The fork at the foot of a robot's leg must twist freely about the leg. This part holds the two ball bearings for that in the fork. Heights are from the fork's top face, up positive.

- Fork: aluminium, top face 36 x 24 mm, with a hole tapped M16 x 1 down to -11.5, then 15 mm across down to -16.5.
- Bearings: 5 x 11 x 5 mm, from -2 to +3 and from -16 to -11. A spacer 6.8 mm across keeps their inner rings apart.
- The leg's stub has a 6.8 mm shoulder at +3 and widens to 12 mm at +3.5. It must not rub.
- Loads: 120 N along the leg. If the fork jams, 5 N m of bending.
- Bearings and stub are fitted before this part goes into the fork.
- Needed: five a year, for indoor use.

Jamming is the hard case: 5 N m over bearings 14 mm apart puts 5000 / 14 = 357 N on each. Between the upper bearing and the thread's run-out groove, the wall is only (14.4 - 11) / 2 = 1.7 mm. I use 42CrMo4, which is strong at that thickness and keeps its press fit when warm, as it expands like the bearing rings.

The body is turned, with a bearing seat at each end, 10.99 mm across for a light press. Between them a 7.6 mm bore clears the spacer and leaves shoulders for the outer rings.

Eight millimetres of M16 x 1 hold it in the fork. A flange 23 mm across and 3 mm thick stops on the fork's top and ends level with the upper bearing, 0.5 mm under the wide part of the stub. Two 2 mm holes in the flange take a pin spanner, since the stub blocks any key from above.

CAD program (build123d, mm):

```python
"""Twist housing. Screws into the fork, M16 x 1. A twist bearing is pressed into each end, 14 between centres. The fork's top face is z = 58."""

from build123d import *

SIDES = (-1, 1)
TOP = (Align.CENTER, Align.CENTER, Align.MAX)
LEAD_IN = 0.3
BEARING_OD = 11
BEARING_W = 5
BEARING_SEAT = BEARING_OD - 0.01  # N7, for a light press
FORK_TOP = 58
HOUSING_D, HOUSING_T = 23, 3
HOUSING_THREAD = 16
HOUSING_RELIEF = 2
HOUSING_THREAD_L = 8
HOUSING_NOSE = 14.4
SEAT_Z = 42
SPANNER_PCD = 19
SPANNER_HOLE = 2
SPACER_ROOM = 7.6
HOUSING_TOP = FORK_TOP + HOUSING_T


def half_section(points):
    """A turned piece's section, from (radius, z) corners."""
    return Plane.XZ * Face(Wire.make_polygon(points))


def bore(d, depth):
    Cylinder(d / 2, depth, align=TOP, mode=Mode.SUBTRACT)


THREAD_TOP = FORK_TOP - HOUSING_RELIEF

r, t, nose, top, foot, c = HOUSING_D / 2, HOUSING_THREAD / 2, HOUSING_NOSE / 2, HOUSING_TOP, SEAT_Z, LEAD_IN
start, seat, relief = THREAD_TOP - HOUSING_THREAD_L, BEARING_SEAT / 2, SPACER_ROOM / 2
with BuildPart() as part:
    revolve(half_section([(seat + c, foot), (nose, foot), (nose, start), (t, start + t - nose), (t, THREAD_TOP), (nose, THREAD_TOP), (nose, FORK_TOP), (r, FORK_TOP), (r, top - c), (r - c, top),
                          (seat + c, top), (seat, top - c), (seat, top - BEARING_W), (relief, top - BEARING_W), (relief, foot + BEARING_W), (seat, foot + BEARING_W), (seat, foot + c)]), Axis.Z)
    with Locations(*[(s * SPANNER_PCD / 2, 0, top) for s in SIDES]):
        bore(SPANNER_HOLE, HOUSING_T)

result = part.part
```
